This plate carries a delivery robot's cabinet frame and joins it to the wheeled base. Datum: robot centre, y rearward, mm.

- Below: four spacers at (±172, -100) and (±172, 112), 18 across, with 12 mm spigots 3 long, clamped by M8 screws from above, on washers 21 across and 4 thick that span the spigot holes.
- Above: four 20 mm square posts at (±147, -115) and (±147, 130), with M5 end threads.
- Cable tube from below at (155, 25): spigot 37 across, 5 long.
- Front cover fixings: M4 at (±194, 10) and (±60, -210).
- Inside of covers: 477 wide, 230.5 ahead, 223.5 behind. Tangent arcs: front 244, corners 132.5, flanks 397; rear 314, corners 127.5, flanks 223.
- Load: 55 kg of cabinet and contents, and a 100 N push 600 mm up.
- Wiped indoors.
- 200 a year.

Posts and spacers cannot share an axis, because both need a screw there, so the plate has to carry load sideways from one to the other. The offset is at most 31 mm, which lets a flat 4 mm sheet do it without ribs.

Each post brings 135 N of weight. The push adds 60 N m / (2 x 0.245 m) = 122 N. Together that is 257 N x 31 mm = 8 N m. On a strip 40 mm wide, less the 12.2 mm spacer hole (74 mm³), it makes about 108 MPa, under half of S235's yield.

Steel also takes M4 threads straight into its 4 mm, so the cover fixings need no nuts that nobody could reach. Laser cutting gives outline and holes in one setting; tapping and powder coating follow, with the threads and the spacer holes masked: 0.08 mm of powder on a hole's wall would take 0.16 mm of the spigot's 0.2 mm play.

The edge stays 1.5 mm inside the covers. Spacer holes are 12.2 mm, so the spigots locate the cabinet before the screws go in. The tube's hole is 37.3 mm.

The model, in CadQuery:

```python
"""Cabinet floor."""

import math
import cadquery as cq

SIDES = (-1, 1)
CLEARANCE = {3: 3.4, 4: 4.5, 5: 5.5, 6: 6.6, 8: 9, 10: 10.5}
WALL = 2.5
SEAM = 40
DRAFT, PAST = 2, 8  # lean of the flanks at the seam; how far the forms run on past it
SKIN = {
    "cabinet": [
        (385, 241, 233, 135, 38, 31, 226, 130, 33, 26),
        (406, 241, 233, 135, 38, 31, 226, 130, 33, 26),
        (470, 229, 214, 78, 24, 21, 206, 92, 19, 20),
        (540, 217, 200, 40, 14, 14, 191, 60, 9, 15),
        (620, 206, 193, 21, 9, 8, 185, 36, 4, 10),
        (695, 200, 192, 19, 8, 6, 185, 30, 4, 8),
        (755, 200, 192, 19, 8, 6, 185, 30, 4, 8),
        (850, 206, 192, 22, 8, 7, 185, 27, 4, 6),
        (935, 212, 192, 26, 8, 8, 185, 24, 4, 4),
        (1030, 212, 192, 26, 8, 8, 185, 24, 4, 4),
    ],
}
RIB_SCREWS = [(194, 10)]
RIB_STUDS = [(60, -210)]
PILLARS = [(s * 172, y) for s in SIDES for y in (-100, 112)]
TRUNK, TRUNK_D = (155, 25), (42, 37, 32)  # collar, spigot and bore, which passes the 16-way plug
BASE_Z = 396
BASE_T = 4
BASE_TOP = BASE_Z + BASE_T
POST_X = 147
POST_Y = (-115, 130)
POSTS = [(s * POST_X, y) for s in SIDES for y in POST_Y]


def both(points):
    return [(s * x, y) for s in SIDES for x, y in points]


def stations(size, side, past=PAST, draft=DRAFT):
    """Ends and middles of the five tangent arcs of half a plan: flank, corner, end, corner, flank."""
    half, reach, corner, nose, flank = size
    a, b, d = (math.radians(v) for v in (nose, flank, draft))
    across, along = half - corner * (math.cos(b) - math.sin(a)), reach - side * SEAM + past - corner * (math.cos(a) - math.sin(b))
    rise, run = math.sin(b) - math.sin(d), math.cos(d) - math.cos(b)
    det = math.sin(a) * rise - run * (1 - math.cos(a))
    end, wing = (across * rise - along * run) / det, (along * math.sin(a) - across * (1 - math.cos(a))) / det
    x, y, turn, points = 0, reach, 0, [(0, side * reach)]
    for radius, to in ((end, nose), (corner, (nose + 90 - flank) / 2), (corner, 90 - flank), (wing, 90 - (flank + draft) / 2), (wing, 90 - draft)):
        to = math.radians(to)
        x, y, turn = x + radius * (math.sin(to) - math.sin(turn)), y + radius * (math.cos(to) - math.cos(turn)), to
        points.append((x, side * y))
    return [(-x, y) for x, y in points[:0:-1]] + points


def arcs(points):
    outline = cq.Workplane("XY").moveTo(*points[0])
    for k in range(0, len(points) - 1, 2):
        outline = outline.threePointArc(points[k + 1], points[k + 2])
    return outline.close()


def row_at(name, z, side, inset=0):
    """A half's sizes at any height, on curves that pass through the rows and never overshoot them."""
    rows = [r[:6] if side < 0 else r[:2] + r[6:] for r in SKIN[name]]
    rates = [[(v - u) / (b[0] - a[0]) for u, v in zip(a, b)] for a, b in zip(rows, rows[1:])]
    slopes = [rates[0], *([2 * p * q / (p + q) if p * q > 0 else 0 for p, q in zip(a, b)] for a, b in zip(rates, rates[1:])), rates[-1]]
    k = min(sum(r[0] <= z for r in rows), len(rows) - 1) - 1
    h = rows[k + 1][0] - rows[k][0]
    t, ends = (z - rows[k][0]) / h, list(zip(rows[k], rows[k + 1], slopes[k], slopes[k + 1]))[1:]
    half, reach, corner, nose, flank = ((1 + 2 * t) * (1 - t) ** 2 * a + t * (1 - t) ** 2 * h * p + t * t * (3 - 2 * t) * b + t * t * (t - 1) * h * q for a, b, p, q in ends)
    lean = [math.hypot(1, 6 * t * (1 - t) * (b - a) / h + (1 - t) * (1 - 3 * t) * p + t * (3 * t - 2) * q) for a, b, p, q in ends[:2]]
    return half - inset * lean[0], reach - inset * lean[1], corner - inset * min(lean), nose, flank


def plan(name, z, inset):
    """The plan inside both halves of a skin."""
    front, rear = (stations(row_at(name, z, side, inset), side) for side in SIDES)
    x = front[-1][0] - 0.4
    return arcs([(-x, SEAM), *front[1:-1], (x, SEAM), *rear[-2:0:-1], (-x, SEAM)])


result = (
    plan("cabinet", BASE_TOP, WALL + 1.5)
    .pushPoints(PILLARS).circle(12.2 / 2)  # the risers' spigots
    .pushPoints(POSTS).circle(CLEARANCE[5] / 2)
    .pushPoints(both(RIB_SCREWS + RIB_STUDS)).circle(4 / 2)
    .pushPoints([TRUNK]).circle((TRUNK_D[1] + 0.3) / 2)
    .extrude(BASE_T)
)
```
